Sixteen water jets, 2 mm each, shoot out level from an upright stem on top of a fire robot. Your part sits over them and turns them into a spray that falls on the machine and cools it.

Datum is the shoulder of the stem's body, 40 mm across. Eight jets leave at 4 mm above it and eight at 10 mm. The stem has a 27 mm neck up to 14 mm, then an M30 × 1.5 thread up to 26 mm. Its 19 mm bore is open at the top, so your part must also close it against the water's pressure.

Water from one row should reach the robot's nose, 730 mm ahead and about 530 mm lower. The other row should wet the deck in a ring some 270 mm out from the stem, about 460 mm lower. At 8 bar the jets run at 40 m/s and total 1.4 L/s. The top must keep rain out and stand heat. It has to unscrew by hand when a jet clogs. One per robot, 60 robots a year.

A level jet that strikes a sloping face leaves along it as a fan, so the two targets give two slopes. The nose lies 530 / 730 below level, about 36°, and the deck ring 460 / 270, about 60°.

The underside therefore has two cones. The outer falls at 35°, from 40 mm diameter at 7 mm height to 60 mm at the rim, and catches the lower jets. The inner falls at 60°, from 32 mm diameter at 14 mm height to 40 mm at 7, and catches the upper ones. The rim is level with the body's shoulder, which leaves a 10 mm gap all round for the water.

Turned water lifts the cap with some 40 N: 0.7 kg/s × 40 m/s × (sin 60° + sin 35°). The pressure in the open stem adds up to 570 N: 0.8 N/mm² on the 707 mm² of a 30 mm bore. The M30 thread holds these 610 N easily, and the 3 mm top bends with 25 MPa, a tenth of what 6061-T6 yields at.

Every face is round, so I turn it from 6061 bar and anodise it. Outside it is a plain 70 mm cylinder, 31 mm high, big enough to grip, and closed by a 3 mm top.

The ceiling is at 28 mm, 2 mm above the stem's end, to make room for a flat EPDM washer, 28 × 20 × 2 mm, that seals on the stem's end when the cap is screwed down by hand. A ceiling at 26 mm would meet the stem's end metal to metal, so only anaerobic locker in the thread would keep the water in, and that would also hold the cap fast. With the washer, the thread goes together without locker.

The model, in FreeCAD:

```python
"""Mist cap. The jets burst into fans on the two cones of its underside. The steep one (60 degrees down) wets the deck round the mast,
the flat one (35 degrees) the monitor, the nose and the tracks."""

import FreeCAD as App
import Part
from FreeCAD import Vector

MIST_CAP_Z = 1025
MIST_TOP = 1056
MIST_THREAD = (30, 1.5)
MIST_STEM = (14, 26)
MIST_WASHER = 2  # thickness of the EPDM washer that seals between the stem's end and the ceiling


def turned(profile):
    """Revolves a half section, given as (diameter, z), about Z."""
    points = [Vector(d / 2, 0, z) for d, z in profile]
    section = Part.Face(Part.makePolygon(points + points[:1]))
    return section.revolve(Vector(0, 0, 0), Vector(0, 0, 1), 360)


high, d, (neck, end) = MIST_TOP - MIST_CAP_Z, MIST_THREAD[0], MIST_STEM
result = turned([(d + 2, neck), (40, 7), (60, 0), (68, 0), (70, 1), (70, high - 1.5), (67, high), (0, high), (0, end + MIST_WASHER), (d, end + MIST_WASHER), (d, neck)])
Part.show(result)
```
